A toy robot's body closes with this rear half, which also holds the charging and volume controls. Datum: table level at mid-body, outside toward −y, z up, mm.

- Front half: meets at y = 0. Its screw bosses end 8 beyond the seam, at (x, z) ±14.5, 11.5; ±63.5, 11.5; ±17, 82; screws 2.6 × 8, head 4.9.
- Neck: 28, with a 37 × 2.8 flange, top at z 96.7, notched 3.3. Below it, under a foam washer, a neck ring 31.4 across, underside at z 87.9, to be held up.
- Arm pegs: 12.2, with 12 × 1.5 O-rings and, inside the body, 18 × 2.8 flanges that close the rings' glands; axes through (±38.5, 0, 71), rising 18° outward.
- Back cover, 1.9 thick: screws ±22, 74; ±27, 47.5.
- Control board: face at y −25, screws ±14, 46; ±14, 64.5. Knob flange 21.6 at z 58; lamp at 11.5, 34.
- USB socket: face y −31.5, z 34; plug overmould 10.6 × 8.5.
- Cell clamp: back at y −0.9, z 26; needs backing in a fall.
- Sole plates: 57.7 × 79.7, with a 63.2 × 85.2 flange inside the foot, top at z 5.2, to be held down; centred x ±39.
- Yearly need: 50,000.

The body's screws face a child's hands, so their heads sit deep in 5.8 mm wells. The wells run 8 mm past the seam to meet the front bosses, and a 2 mm floor takes each head. An 8 mm screw then has 6 mm of thread in the boss.

The part is injection moulded in ABS with 2.2 mm walls, drawn along y with 0.6° of draft. A step along the seam takes the front half's lip, except round the arm pegs, where the shells close flat.

The plug recess is 12.4 × 9.4 mm at its floor, which clears the largest overmould by 0.9 mm at the sides and 0.45 mm above and below. A web joins its roof to the ledge of the cover's seat. The knob's window is 24 mm, so its flange turns with 1.2 mm to spare. Two hollow posts, 7 mm across, end 0.15 mm behind the cell clamp: they don't load it in use, but limit its bending in a fall.

CAD program (build123d, mm):

```python
"""Body rear."""

import math
from functools import cache
from build123d import *

WALL = 2.2
DRAFT = 0.6
SLOPE = math.tan(math.radians(DRAFT))
REVEAL = 0.15  # each shell stops this short of the seam's plane
LAND, LIP_PLAY, LIP_H = 1.0, 0.15, 1.8  # lip joint along the seam
RIB = 1.2
PLAY = 0.2  # a side, between mouldings that must go together
BIG_HOLE = 2.9
SMALL_PILOT, SMALL_HOLE, SMALL_BOSS = 1.8, 2.4, 4.6
WELL_D, WELL_WALL, WELL_FLOOR = 5.8, 1.4, 2.0
CORE_REACH = 10  # diameters
MEET = 8  # the rear shells' screw wells reach this far into the front shells
HEAD_Z = 144
CHIN = -45
STUB_D = 28
STUB_FLANGE_T = 2.8
NECK_KEY = 3
STUB_TAIL = 3
NECK_RING_T = 1.6
NECK_FOAM_SET = 1.4
SHELF_X, SHELF_Y, SHELF_H, SHELF_RAMP = 8, -8, 8, (2.5, 1)  # the body's ribs under the neck ring
BELLY_Z, BELLY_R, BELLY_UP, BELLY_DOWN, BELLY_FULL = 52.5, 44, 50, 42.5, 2.4
HIP_PROUD, HIP_DROP, HIP_EDGE = 0.6, 0.5, 0.6  # the white hips stand proud of the panels; the collar hardly does
CROTCH, NECK_TOP, NECK_R, NECK_FLARE = 13.5, HEAD_Z + CHIN - 0.1, 23.5, 3
FOOT_X, FOOT_R, FOOT_Z, FOOT_UP, TOE, HEEL = 39, 34.5, 4, 38, 46.5, 50
FOOT_BASE, RIM_Z, RIM_GROOVE, RIM_EDGE = 1.0, 5, 0.4, 0.9
PANEL_SEAT = 2.0
HIP_V, HIP_SIDE, COLLAR_SIDE, COLLAR_Z, BIB_V = 30.5, 47, 94.5, 90, 73.5
CHEST = [(0, HIP_V, 15), (50, HIP_SIDE, 0), (50, COLLAR_SIDE, 0), (13, COLLAR_Z, 4), (0, BIB_V, 9)]
BACK = [(37.5, (HIP_V + 3 * HIP_SIDE) / 4, 20), (50, HIP_SIDE, 0), (50, COLLAR_SIDE, 0), (13, COLLAR_Z, 20)]
PANEL_SCREWS = [(-22, 74), (22, 74), (-27, 47.5), (27, 47.5)]
PANEL_BOSS_Y, CUP_WALL, CUP_FLOOR = -25.5, 1.4, 1.6
BODY_SCREWS = [(foot + x, 11.5) for foot in (-FOOT_X, FOOT_X) for x in (-24.5, 24.5)] + [(-17, 82), (17, 82)]
SOLE_X = 29
SOLE_Y = 40
SOLE_TOP = 5.2
SOLE_RIB_X, SOLE_RIB_Y = 9, -34
SHOULDER_X, SHOULDER_Z, SHOULDER_TILT = 38.5, 71, 18
SHOULDER_IN, SHOULDER_BORE, SHOULDER_LAND = -5.6, 12.5, 11  # the lip joint stops SHOULDER_LAND from the axis
GLAND_D = 14.7
GLAND_L = 1.8
GLAND_FLARE = 0.35
CELL_D = 18.6
CELL_Y = -12
CELL_Z = 26
CLAMP_T = 1.6
PROP_X, PROP_D, PROP_GAP = 27, 7, 0.15  # two posts of the rear shell back the clamp when the robot falls on its back
FOAM_SET = 2
PORT_Y = 25
PORT_SCREWS = [(x, z) for x in (-14, 14) for z in (46, 64.5)]
USB_Z = 34
USB_SHELL = (7.5, 2.5, 6.5)
USB_WELL, USB_SLOT, USB_FLOOR = (12.4, 9.4, 1), (8.6, 3.5), 1.3  # for the largest Micro-B overmould, 10.6 x 8.5
USB_WEB_W, USB_WEB_Z, USB_WEB_Y = 14.4, (38.5, 41), -37.5  # joins the recess's roof to the ledge of the panel's seat
LAMP_X, LAMP_HOLE = 11.5, 2
KNOB_Z = 58
KNOB_WINDOW_D = 24
STUB_END = NECK_TOP - WALL - STUB_FLANGE_T - STUB_TAIL
NECK_RING_Z = STUB_END - NECK_FOAM_SET
SHOULDERS = [Rot(0, 0, turn) * Pos(SHOULDER_X, 0, SHOULDER_Z) * Rot(0, -SHOULDER_TILT, 0) for turn in (0, 180)]
BASE = (Align.CENTER, Align.CENTER, Align.MIN)


def across(y):
    """The sketch plane (x, z) at y; it extrudes toward -y."""
    return Plane.XZ.offset(-y)


def pin(x, z, d, y0, y1):
    return Solid.make_cylinder(d / 2, abs(y1 - y0), Plane((x, min(y0, y1), z), x_dir=(0, 0, 1), z_dir=(0, 1, 0)))


def cone(x, z, d0, y0, d1, y1):
    return Solid.make_cone(d0 / 2, d1 / 2, abs(y1 - y0), Plane((x, y0, z), x_dir=(0, 0, 1), z_dir=(0, y1 - y0, 0)))


def post(x, z, d, tip, root):
    """A round boss or core along y, d across at its tip, with draft toward its root."""
    return cone(x, z, d, tip, d + 2 * SLOPE * abs(root - tip), root)


def block(x0, x1, z0, z1, tip, root):
    """A rib or core along y, of these sizes at its tip, with draft toward its root."""
    more = SLOPE * abs(root - tip)
    with BuildPart() as rib:
        with BuildSketch(Plane.YZ.offset(min(x0, x1) - 5)):
            Polygon((tip, z0), (root, z0 - more), (root, z1 + more), (tip, z1), align=None)
        extrude(amount=abs(x1 - x0) + 10, dir=(1, 0, 0))
        with BuildSketch(Plane.XY.offset(z0 - 5)):
            Polygon((min(x0, x1), tip), (min(x0, x1) - more, root), (max(x0, x1) + more, root), (max(x0, x1), tip), align=None)
        extrude(amount=z1 - z0 + 10, dir=(0, 0, 1), mode=Mode.INTERSECT)
    return rib.part


def ramp(x, tip, z, length, drop):
    """What is cut from the corner of a rib's tip at height z, to lead a piece onto it."""
    with BuildPart() as wedge:
        with BuildSketch(Plane.YZ.offset(x)):
            Polygon((tip + length, z - 2 * drop), (tip + length, z + drop), (tip - 2 * length, z + drop), align=None)
        extrude(amount=RIB, both=True)
    return wedge.part


def within(half_width, z0, z1):
    """The flats that bound a half shell: of these sizes at the seam, closing in with draft."""
    less = SLOPE * 70
    return block(less - half_width, half_width - less, z0 + less, z1 - less, -70 - REVEAL, -REVEAL)


def pilot(x, z, d, mouth, floor):
    """A tapping screw's pilot hole with its lead-in; it has draft, and is d across halfway along the screw's grip."""
    core = cone(x, z, d + 2 * SLOPE * d, mouth, d + 2 * SLOPE * (d - abs(floor - mouth)), floor)
    return core.fuse(cone(x, z, d + 0.6, mouth, d - 0.2, mouth + math.copysign(0.4, floor - mouth)))


def boss(x, z, d, hole, tip, root=-60):
    """A screw boss, cored down to the wall that it stands on, or as far as its core pin may reach."""
    return post(x, z, d, tip, root).cut(pilot(x, z, hole, tip, tip - CORE_REACH * hole))


def well(x, z):
    """The core of a rear shell's screw well, with the screw's hole through its floor."""
    return post(x, z, WELL_D, MEET - WELL_FLOOR, -60).fuse(pin(x, z, BIG_HOLE, 0, MEET + 1))


def seam(shape):
    """The faces that a half shell shows on the seam."""
    return [face for face in shape.faces().filter_by(Plane.XZ) if abs(face.center().Y + REVEAL) < 1e-3]


def tongue(shell, inner):
    """The front shell's lip: that part of its rim which lies within the form inner."""
    return [Solid.extrude(strip, (0, LIP_H, 0)) for rim in seam(shell) for strip in rim.intersect(seam(inner)[0]).faces()]


def rebate(inner):
    """The rear shell's step, which takes the lip."""
    return Solid.extrude(seam(inner)[0], (0, 2 * REVEAL - LIP_H, 0))


def rooted(features, form):
    """Bosses and ribs, cut off where they run into the wall."""
    outside = Solid.make_box(300, 100, 400, Plane((-150, -100 - REVEAL, -150))).cut(form)
    return [solid for feature in features for solid in feature.cut(outside).solids()]


def egg(r, up, down, degrees, full=2):
    """A point of an egg's outline, so many degrees above its widest place; full is 2 for an elliptic lower half."""
    c, s = math.cos(math.radians(degrees)), math.sin(math.radians(degrees))
    if s >= 0:
        return r * c, up * s
    swell = (abs(c) ** full + abs(s) ** full) ** (-1 / full)
    return r * c * swell, down * s * swell


@cache
def belly(depth, drop=0):
    """The torso's egg."""
    outline = [egg(BELLY_R - depth, BELLY_UP - depth, BELLY_DOWN - depth, a, BELLY_FULL) for a in range(-80, 81, 10)]
    with BuildPart() as body:
        with BuildSketch(Plane.YZ.offset(0).shift_origin((0, 0, BELLY_Z - drop))):
            with BuildLine():
                Spline(outline)
                Polyline(outline[-1], (0, outline[-1][1]), (0, outline[0][1]), outline[0])
            make_face()
        revolve(axis=Axis.Z)
    return body.part


@cache
def chest_form(depth, flat):
    """The torso's egg with its two shoulder flats, which lie at x = flat along the shoulders' axes."""
    with BuildPart() as beside:
        with BuildSketch(Plane.XY.offset(-30)):
            Polygon((flat - 30 * SLOPE, -30), (20, -30), (20, 30), (flat + 30 * SLOPE, 30), align=None)
        extrude(amount=60, dir=(0, 0, 1))
    with BuildPart() as form:
        add(belly(depth))
        add([SHOULDERS[0] * beside.part, (SHOULDERS[0] * beside.part).mirror(Plane.YZ)], mode=Mode.SUBTRACT)
    return form.part


@cache
def panel_prism(front, grow):
    """A panel's outline, grown by so much, drawn along the pull with draft."""
    half = CHEST if front else BACK
    corners = half + [(-x, z, r) for x, z, r in reversed(half) if x]
    with BuildPart() as prism:
        with BuildSketch(across(-50)) as outline:
            Polygon([(x, z) for x, z, _ in corners], align=None)
            for x, z, r in corners:
                if r:
                    fillet(outline.vertices().sort_by_distance((x, z, 0))[0], r)
            offset(amount=grow + 50 * SLOPE, kind=Kind.INTERSECTION)
        extrude(amount=-52, taper=DRAFT)
    return prism.part


@cache
def foot_form(depth, length):
    """Half a foot's dome, about its own middle."""
    with BuildPart() as form:
        Sphere(1, rotation=(0, -30, -90))
        scale(by=(FOOT_R - depth, length - depth, FOOT_UP - depth), about=(0, 0, 0))
        add(Pos(0, 0, -FOOT_Z) * within(50, FOOT_BASE + depth, 60), mode=Mode.INTERSECT)
    return Pos(0, 0, FOOT_Z) * form.part


@cache
def body_form(depth, front):
    """Half the white body: collar, hips and feet, and between them the seat of the panel."""
    flat = -PANEL_SEAT + (SHOULDER_IN + PANEL_SEAT) * depth / WALL
    outline = [egg(*(r + HIP_PROUD - depth for r in (BELLY_R, BELLY_UP, BELLY_DOWN)), a, BELLY_FULL) for a in range(-80, 81, 10)]
    with BuildPart() as form:
        with BuildSketch(Plane.YZ.shift_origin((0, 0, BELLY_Z - HIP_DROP))) as profile:
            with BuildLine():
                Spline(outline)
                Polyline(outline[-1], (0, outline[-1][1]), (0, outline[0][1]), outline[0])
            make_face()
            Rectangle(NECK_R - depth, BELLY_UP + 5, align=Align.MIN)
            if not depth:
                fillet(profile.vertices().sort_by_distance((NECK_R, NECK_TOP - BELLY_Z - 4, 0))[0], NECK_FLARE)
        revolve(axis=Axis.Z)
        add(within(60, CROTCH + depth, NECK_TOP - depth), mode=Mode.INTERSECT)
        add(panel_prism(front, depth).cut(chest_form(PANEL_SEAT + depth, flat)), mode=Mode.SUBTRACT)
        if not depth:
            hips = min(form.faces().filter_by(GeomType.REVOLUTION), key=lambda face: face.center().Z)
            fillet([edge for edge in hips.edges() if edge.center().Y < -1 and edge.center().Z > CROTCH + 5], HIP_EDGE)
        add([Pos(x, 0, 0) * foot_form(depth, TOE if front else HEEL) for x in (-FOOT_X, FOOT_X)])
    return form.part


def body_shell(front):
    """What both body shells share: the wall, the openings on the seam and the lip joint."""
    with BuildPart() as shell:
        add(body_form(0, front))
        # each foot's rim: a broken edge below it and a line above it
        length = TOE if front else HEEL
        steps = [(FOOT_BASE - 0.2, RIM_EDGE), (FOOT_BASE + 1.7, -0.3), (RIM_Z - 0.6, -0.2), (RIM_Z, RIM_GROOVE), (RIM_Z + 0.5, -0.1)]
        with BuildPart(mode=Mode.PRIVATE) as groove:
            with BuildSketch(Plane.XY.offset(steps[0][0])):
                Ellipse(FOOT_R + 2, length + 2)
            extrude(amount=steps[-1][0] - steps[0][0])
            for z, depth in steps:
                with BuildSketch(Plane.XY.offset(z)):
                    Ellipse(length - depth, FOOT_R - depth, rotation=90)
            loft(ruled=True, mode=Mode.SUBTRACT)
        add([Pos(x, 0, 0) * groove.part for x in (-FOOT_X, FOOT_X)], mode=Mode.SUBTRACT)
        add(body_form(WALL, front), mode=Mode.SUBTRACT)
        add(body_openings(), mode=Mode.SUBTRACT)
        # round each shoulder the lip stops, and the shells close flat on each other
        lands = [strip for rim in seam(shell.part) for strip in rim.cut(*shoulder_zones(-0.4, True)).faces()]
        if front:
            add([piece for strip in tongue(shell.part, body_form(LAND + LIP_PLAY, front)) for piece in strip.cut(*shoulder_zones(0)).solids()])
        else:
            add(rebate(body_form(LAND, front)).cut(*shoulder_zones(-PLAY)), mode=Mode.SUBTRACT)
        add([Solid.extrude(land, (0, REVEAL, 0)) for land in lands])
    return shell.part


def shoulder_zones(grow, rest=False):
    """The stretch of the seam round each shoulder's bore, or all the rest."""
    zones = [shoulder * Solid.make_box(14, 10, 2 * (SHOULDER_LAND + grow), Plane((-10, -5, -SHOULDER_LAND - grow))) for shoulder in SHOULDERS]
    return [Solid.make_box(200, 8, 200, Plane((-100, -4, -50))).cut(*zones)] if rest else zones


def shoulder_core():
    """A shoulder's bore and the O-ring's gland behind it; both flare at the seam, so that closing the body nips nothing."""
    with BuildPart() as core:
        for d, end in ((SHOULDER_BORE, 2), (GLAND_D, SHOULDER_IN + GLAND_L)):
            with BuildSketch(Plane.YZ.offset(SHOULDER_IN - 1)):
                Circle(d / 2)
                top = d / 2 + GLAND_FLARE
                Polygon((0, top), (-2, top - 0.8), (-2, 0.8 - top), (0, -top), (2, 0.8 - top), (2, top - 0.8), align=None)
            extrude(amount=end - SHOULDER_IN + 1)
    return core.part


@cache
def body_openings():
    """The bores for the neck and the arms, and the holes for the soles."""
    core = shoulder_core()
    with BuildPart() as cores:
        with Locations((0, 0, NECK_TOP - WALL - 1)):
            Cylinder(STUB_D / 2 + PLAY, WALL + 3, rotation=(0, 0, 90), align=BASE)
        add([shoulder * core for shoulder in SHOULDERS])
        with BuildSketch():
            with Locations((-FOOT_X, 0), (FOOT_X, 0)):
                Ellipse(SOLE_Y, SOLE_X, rotation=90)
        extrude(amount=FOOT_BASE + WALL + 1)
    return cores.part.solids()


def neck_seat():
    """The key that keeps the head from turning, and two ribs whose ramps lift the neck ring against its foam."""
    under_lip, shelf = NECK_TOP - WALL, NECK_RING_Z - NECK_RING_T - 0.04
    key = block(-NECK_KEY / 2, NECK_KEY / 2, under_lip - STUB_FLANGE_T, under_lip + 0.6, -STUB_D / 2 - 1.3, -30)
    return [key] + [block(x - RIB / 2, x + RIB / 2, shelf - SHELF_H, shelf, SHELF_Y, -40).cut(ramp(x, SHELF_Y, shelf, *SHELF_RAMP)) for x in (-SHELF_X, SHELF_X)]


def body_fittings():
    """What both body shells carry: cups for the panel's bosses, the neck's seat, and ribs that hold the soles down."""
    cups = [post(x, z, SMALL_BOSS + 0.6 + 2 * CUP_WALL, PANEL_BOSS_Y + CUP_FLOOR, -60) for x, z in PANEL_SCREWS]
    spots = [foot + x for foot in (-FOOT_X, FOOT_X) for x in (-SOLE_RIB_X, SOLE_RIB_X)]
    return cups + neck_seat() + [block(x - RIB / 2, x + RIB / 2, SOLE_TOP + 0.08, SOLE_TOP + 6, SOLE_RIB_Y, -60) for x in spots]


def panel_cups():
    return [post(x, z, SMALL_BOSS + 0.6, PANEL_BOSS_Y, -60).fuse(pin(x, z, SMALL_HOLE, PANEL_BOSS_Y - 1, PANEL_BOSS_Y + CUP_FLOOR + 1)) for x, z in PANEL_SCREWS]


def usb_well(grow):
    """The recess for the charging plug."""
    deep = 50 + grow - PORT_Y - USB_SHELL[2]
    more = grow + SLOPE * deep
    with BuildPart() as recess:
        with BuildSketch(across(-50)):
            with Locations((0, USB_Z)):
                RectangleRounded(USB_WELL[0] + 2 * more, USB_WELL[1] + 2 * more, USB_WELL[2] + more)
        extrude(amount=-deep, taper=DRAFT)
    return recess.part


with BuildPart() as shell:
    add(body_shell(False))
    fittings = body_fittings() + [usb_well(USB_FLOOR), block(-USB_WEB_W / 2, USB_WEB_W / 2, *USB_WEB_Z, USB_WEB_Y, -60)]
    fittings += [post(x, z, WELL_D + 2 * WELL_WALL, MEET, -60) for x, z in BODY_SCREWS]
    fittings += [boss(x, z, SMALL_BOSS, SMALL_PILOT, -PORT_Y) for x, z in PORT_SCREWS]
    fittings += [boss(x, CELL_Z, PROP_D, PROP_D - 2 * RIB, -CELL_Y - CELL_D / 2 - FOAM_SET - CLAMP_T - PROP_GAP) for x in (-PROP_X, PROP_X)]
    add(rooted(fittings, body_form(LAND, False)))
    add(panel_cups() + [well(x, z) for x, z in BODY_SCREWS], mode=Mode.SUBTRACT)
    add([post(0, KNOB_Z, KNOB_WINDOW_D, -25, -60), usb_well(0), post(LAMP_X, USB_Z, LAMP_HOLE, -PORT_Y, -60)], mode=Mode.SUBTRACT)
    with BuildSketch(across(-PORT_Y)):
        with Locations((0, USB_Z)):
            RectangleRounded(*USB_SLOT, 0.6)
    extrude(amount=USB_SHELL[2] + 1, mode=Mode.SUBTRACT)

result = shell.part
```
